This body is the gripper's half of a 5 kg robot tool changer, 300 a year, at most 55 mm across and 27 mm high. Measured down from the coupling face and round its centre, it holds a hardened ring 26.05 mm across from 3 to 16.5 mm, pulled upward with 1,350 N, and a 25.97 mm plug below it, stopped by two M3 set screws at 20 mm (0 and 180 degrees); an 18.25 mm boss with a 0.8 mm root fillet enters from above, and two 4.02 mm pin shanks, 6 mm long, sit on a 32.985 mm circle at 72 and 252 degrees. Air crosses from rubber cones at radius 17.5 (0 and 180 degrees) and 16 (27 degrees either side) to M5 fittings; the gripper has four M5 screws (45, 135, 225 and 315 degrees) and a 3 mm dowel (270 degrees) on a 40 mm circle, and contact blocks with a 14 mm groove sit 21 mm out at 270 degrees, their backs at 8 mm and wire guards behind them to 15 mm; M3 screws 10 mm either side hold the blocks at 3.5 mm and the guards at 11.5 mm.

Each gripper carries this body, so I want it light: 7075 aluminium, turned from bar, drilled and milled, then hard anodised.

The ring's bore comes up from below and ends at a shoulder 3 mm under the face, so the lock pulls the ring against the body itself. Above it a 23.6 mm mouth, 2.2 mm deep, clears the boss's fillet and leaves the shoulder's inner part 0.8 mm thick. Even with the whole pull on that lip, its shear is 1,350 / (2π × 11.8 × 0.8) = 23 MPa. Bending is the greater stress: with the pull spread over the lip's 2.2 mm width, it is 6 × 1,350 × 1.1 / (2π × 11.8 × 0.8²) = 188 MPa, and 7075-T6 yields at about 500.

Air goes down 2.5 mm drillings, 12 mm deep, and meets the radial ports at 11.5 mm. Their 90 degree mouths, 6.5 mm across, seat the rubber cones. The pins' holes are 7.5 mm deep, which leaves room below the shanks.

The gripper's threads are 10 mm deep, twice their diameter, because they are in aluminium. A tongue on the flat keys the contact blocks, and a ledge on it, 0.5 mm higher, sets the inner one's height. The height is 24 mm. A 3 mm rim notch opposite the flat shows the right way round.

The model, in CadQuery:

```python
"""Tool body. Carries the gripper; the lip under its mouth takes the seat ring's pull."""

from math import cos, radians, sin, tan
import cadquery as cq

BODY_D = 49
EDGE = 0.3  # edge break and lead-in
FLAT = 21  # centre to the flat for the contact blocks
KEY_W, KEY_H = 14, 1.5  # tongue on the flat and on each block
KEY_PLAY = 0.1
LEDGE_H, LEDGE_L = 0.5, 1.2  # step on the tongue, which the block's back stops on
NOTCH_W, NOTCH_DEPTH = 3, 3  # alignment notch, opposite the blocks
BOLT_CIRCLE = 40
BOLT_ANGLES = (45, 135, 225, 315)
DOWEL_D, DOWEL_ANGLE = 3, 270  # on the bolt circle, H7 for the gripper's dowel
PIN_CIRCLE, PIN_ANGLES = 33, (72, 252)
AIR_SPREAD = 27
AIR_R_MIDDLE, AIR_R_OUTER = 17.5, 16
AIR_D = 2.5
PORT_THREAD, PORT_SPOT_D = 5, 9.5  # M5 push-in fittings, hexagons to 8 across flats
PORT_FACE = 23  # centre to the spot faces
PORT_LEVEL = 11.5  # from the coupling face
PORT_THREAD_DEPTH, PORT_DEPTH, AIR_DEPTH = 6.2, 7.5, PORT_LEVEL + 0.5  # ISO 16030 ports
PITCH = {3: 0.5, 4: 0.7, 5: 0.8}  # ISO metric coarse
DRILL_POINT = 140
SCREW = 3  # M3 for the screws of blocks, guards and plug, set with threadlocker
AIR_SEAT_D = 6.5  # 90 degree seat in the tool plate
TOOL_H, TOOL_CHAMFER = 24, 0.4
MOUTH_D, THROAT_D, MOUTH_DEPTH = 23.6, 19.2, 2.2
RING_D = 26
RING_TOP = -3
TOOL_THREAD, TOOL_THREAD_DEPTH = 5, 10  # M5 for the gripper's bolts
PIN_SHANK_D = 4
PIN_SEAT_DEPTH = 7.5
PIN_SPREAD = 0.015  # the pins' seats are reamed so much closer together; pressing in ring and pins spreads them to the pitch of the holes in the robot's half
SET_SCREW_Z, SET_SCREW_ANGLES = -20, (0, 180)
BLOCK_SETBACK = 0.5  # behind the coupling face, so that the metal faces meet first
CONTACT_BLOCK_H = 7.5
GUARD_H = 7
BLOCK_SCREW_X, BLOCK_SCREW_BACK = 10, 4.5  # from the middle, and from the block's back
BLOCK_THREAD_DEPTH, BLOCK_HOLE_DEPTH = 7, 8


def polar(radius, angle):
    return radius * cos(radians(angle)), radius * sin(radians(angle))


BOLTS = [polar(BOLT_CIRCLE / 2, a) for a in BOLT_ANGLES]
DOWEL = polar(BOLT_CIRCLE / 2, DOWEL_ANGLE)
PIN_SEATS = [polar((PIN_CIRCLE - PIN_SPREAD) / 2, a) for a in PIN_ANGLES]
AIR_LINES = [(AIR_R_OUTER if k else AIR_R_MIDDLE, side + k * AIR_SPREAD) for side in (0, 180) for k in (-1, 0, 1)]
AIR_HOLES = [polar(r, a) for r, a in AIR_LINES]
CONTACT_BACK = -BLOCK_SETBACK - CONTACT_BLOCK_H
TOOL_LEDGE = CONTACT_BACK - LEDGE_L
TOOL_SCREWS = [(x, z) for z in (CONTACT_BACK + BLOCK_SCREW_BACK, CONTACT_BACK - GUARD_H / 2) for x in (-BLOCK_SCREW_X, BLOCK_SCREW_X)]


def radial(angle, radius, z):
    """A place round the axis, its z axis pointing outward."""
    return cq.Location(cq.Plane((*polar(radius, angle), z), (0, 0, 1), (*polar(1, angle), 0)))


def on_flat(x, y, z):
    """A place on the blocks' side, its z axis pointing outward."""
    return cq.Location((x, y, z), (90, 0, 0))


def upward(x, y):
    """A place on the coupling face."""
    return cq.Location((x, y, 0))


def downward(x, y, z):
    return cq.Location((x, y, z), (180, 0, 0))


def turned(points):
    """Solid of revolution about the z axis, from (radius, height) points."""
    return cq.Workplane("XZ").polyline(points).close().revolve(360, (0, 0, 0), (0, 1, 0))


def point_length(d):
    return d / 2 / tan(radians(DRILL_POINT / 2))


def tap_drill(thread):
    return thread - PITCH[thread]


def lead_in(d, mouth):
    """Top of a cutter's half section: 90 degrees, of diameter mouth at z = 0, and running on above it."""
    return [(0, EDGE), (mouth / 2 + EDGE, EDGE), (d / 2, (d - mouth) / 2)]


def countersunk(d, depth, mouth):
    """Cutter for a flat-ended hole with a lead-in."""
    return turned([*lead_in(d, mouth), (d / 2, -depth), (0, -depth)])


def drilled(d, depth, mouth):
    """Cutter for a blind hole with its drill point, and a 90 degree lead-in of diameter mouth."""
    return turned([*lead_in(d, mouth), (d / 2, -depth), (0, -depth - point_length(d))])


def tapped(thread, thread_depth, depth):
    """Cutter for a blind thread and its tapping hole."""
    drill = tap_drill(thread)
    return turned([
        *lead_in(thread, thread + EDGE), (thread / 2, -thread_depth),
        (drill / 2, -thread_depth), (drill / 2, -depth), (0, -depth - point_length(drill)),
    ])


def cut_at(part, cutter, places):
    for place in places:
        part = part.cut(cutter.val().moved(place))
    return part


def tongue(height):
    """Corners of a tongue's section, from y = 0 outward, with its two chamfers."""
    half, flank = (KEY_W - KEY_PLAY) / 2, KEY_H - EDGE
    top = half - (height - flank)
    return [(-half, 0), (-half, -flank), (-top, -height), (top, -height), (half, -flank), (half, 0)]


rim, ring = BODY_D / 2, RING_D / 2
body = turned([
    (MOUTH_D / 2, 0), (rim - TOOL_CHAMFER, 0), (rim, -TOOL_CHAMFER), (rim, TOOL_CHAMFER - TOOL_H), (rim - TOOL_CHAMFER, -TOOL_H),
    (ring + TOOL_CHAMFER, -TOOL_H), (ring, TOOL_CHAMFER - TOOL_H), (ring, RING_TOP), (THROAT_D / 2, RING_TOP), (THROAT_D / 2, -MOUTH_DEPTH),
])

# What lies round the rim: keyed flat with its ledge and threads, notch and six ports
waste = (
    cq.Workplane("XY", origin=(0, -FLAT, 0))
    .polyline([(-rim, 0), *tongue(KEY_H), (rim, 0), (rim, -rim), (-rim, -rim)])
    .close()
    .extrude(BODY_D, both=True)
)
notch = (
    cq.Workplane("XY", origin=(0, rim - NOTCH_DEPTH + NOTCH_W, 0))
    .slot2D(2 * NOTCH_W, NOTCH_W, 90)
    .extrude(BODY_D, both=True)
)
ledge = (
    cq.Workplane("XY", origin=(0, -FLAT, TOOL_LEDGE))
    .polyline(tongue(KEY_H + LEDGE_H))
    .close()
    .extrude(LEDGE_L)
)
body = body.cut(waste).cut(notch).union(ledge)
body = cut_at(body, tapped(SCREW, BLOCK_THREAD_DEPTH, BLOCK_HOLE_DEPTH), [on_flat(x, -FLAT, z) for x, z in TOOL_SCREWS])

# Spot faces and threads for the air fittings
ports = [radial(a, PORT_FACE, -PORT_LEVEL) for _, a in AIR_LINES]
spot = cq.Workplane("XY").circle(PORT_SPOT_D / 2).extrude(rim - FLAT)
body = cut_at(body, spot, ports)
body = cut_at(body, tapped(PORT_THREAD, PORT_THREAD_DEPTH, PORT_DEPTH), ports)

# Coupling face
body = cut_at(body, drilled(AIR_D, AIR_DEPTH, AIR_SEAT_D), [upward(*p) for p in AIR_HOLES])
body = cut_at(body, drilled(PIN_SHANK_D, PIN_SEAT_DEPTH, PIN_SHANK_D + EDGE), [upward(*p) for p in PIN_SEATS])
body = cut_at(body, countersunk(tap_drill(TOOL_THREAD), TOOL_H, tap_drill(TOOL_THREAD) + EDGE), [upward(*p) for p in BOLTS])
body = cut_at(body, countersunk(DOWEL_D, TOOL_H, DOWEL_D + EDGE), [upward(*DOWEL)])
body = body.edges(cq.selectors.NearestToPointSelector((*DOWEL, -TOOL_H))).chamfer(EDGE / 2)

# Threads for the gripper
body = cut_at(body, countersunk(TOOL_THREAD, TOOL_THREAD_DEPTH, TOOL_THREAD + EDGE), [downward(x, y, -TOOL_H) for x, y in BOLTS])

# Threads for the plug's set screws
body = cut_at(body, countersunk(SCREW, rim - ring + 1, SCREW + 2 * EDGE), [radial(a, rim, SET_SCREW_Z) for a in SET_SCREW_ANGLES])

result = body
```
